Low on each side of a bedside table, one bar joins the front leg to the rear leg. A cross bar runs between the two.

Datum: the line between the leg centres, 64 mm above the floor, and its midpoint.

- The legs' facing sides are 276 mm apart. Each has a mortise on the datum line, 18.2 high × 8 wide × 23 deep.
- The front leg is turned. Its flat there runs only from 48 to 84 mm above the floor and is about 37 mm wide.
- The cross bar meets the midpoint from inside. It is 28 wide × 30 high, and its shoulder must seat 12.5 mm from the datum line. Its tenon is 18 wide × 7.8 high × 20.5 long.
- People rest a foot on it: 500 N at the middle.
- Bare feet and shins touch it.
- Quantity: 1,200 a year.

A foot at mid-span bends the bar with 500 × 276 / 4 = 34,500 Nmm, just where the cross bar's mortise enters. At 28 mm wide and 30 mm high, in acacia, that section sees about 9 MPa. The bar also fits the front leg's flat with room on every side.

All four long edges are rounded 1.5 mm for bare feet. A square shoulder cannot close against a rounded edge, so I cut a housing across the inner face, 28.2 mm wide and as deep as the rounding. Its floor lies at the required 12.5 mm, and the cross bar covers the ends of the rounded edges.

The cross bar's mortise runs along the grain and leaves 5 mm of wood at the outer face, so it doesn't show. The end tenons stand upright, 18 × 7.8 mm and 22 mm long, round-edged for routed mortises. The bar is planed with its soft edges first, then cut to length and routed, which suits one set-up for both sides of the table.

CAD program (OpenSCAD, mm):

```openscad
// Side stretcher.

$fn = 96;

TOP_D = 380;
OVERHANG = 12;
CASE_D = TOP_D - 2 * OVERHANG;
LEG = 40;
SPAN_Y = CASE_D - 2 * LEG;
EASE = 1.5; // radius of the softened edges
STRETCHER_W = 28;
STRETCHER_H = 30;
GLUE = 0.2; // play in a glued joint
MORTISE_W = 8;
MORTISE_SUMP = 1; // a mortise is so much deeper than its tenon
TENON_T = MORTISE_W - GLUE;
TENON_W = 18;
TENON_L = 22;
TENON_LEAD = 1;
eps = 0.01;

// Slot along x, length over its round ends
module slot(length, width) {
    hull()
        for (s = [-1, 1])
            translate([s * (length - width) / 2, 0])
                circle(d = width);
}

module tenons() {
    length = SPAN_Y + 2 * TENON_L;
    rotate([90, 0, 90])
        hull() {
            linear_extrude(length - 2 * TENON_LEAD, center = true)
                rotate(90) slot(TENON_W, TENON_T);
            linear_extrude(length, center = true)
                rotate(90) slot(TENON_W - 2 * TENON_LEAD, TENON_T - 2 * TENON_LEAD);
        }
}

module bar() {
    rotate([90, 0, 90])
        linear_extrude(SPAN_Y, center = true)
            offset(r = EASE) offset(delta = -EASE)
                square([STRETCHER_W, STRETCHER_H], center = true);
    tenons();
}

module notch() {
    translate([0, STRETCHER_W / 2, 0])
        cube([STRETCHER_W + GLUE, 2 * EASE, STRETCHER_H + 2 * eps], center = true);
}

module mortise() {
    translate([0, STRETCHER_W / 2, 0])
        rotate([90, 0, 0])
            linear_extrude(TENON_L + MORTISE_SUMP)
                slot(TENON_W + GLUE, MORTISE_W);
}

difference() {
    bar();
    notch();
    mortise();
}
```
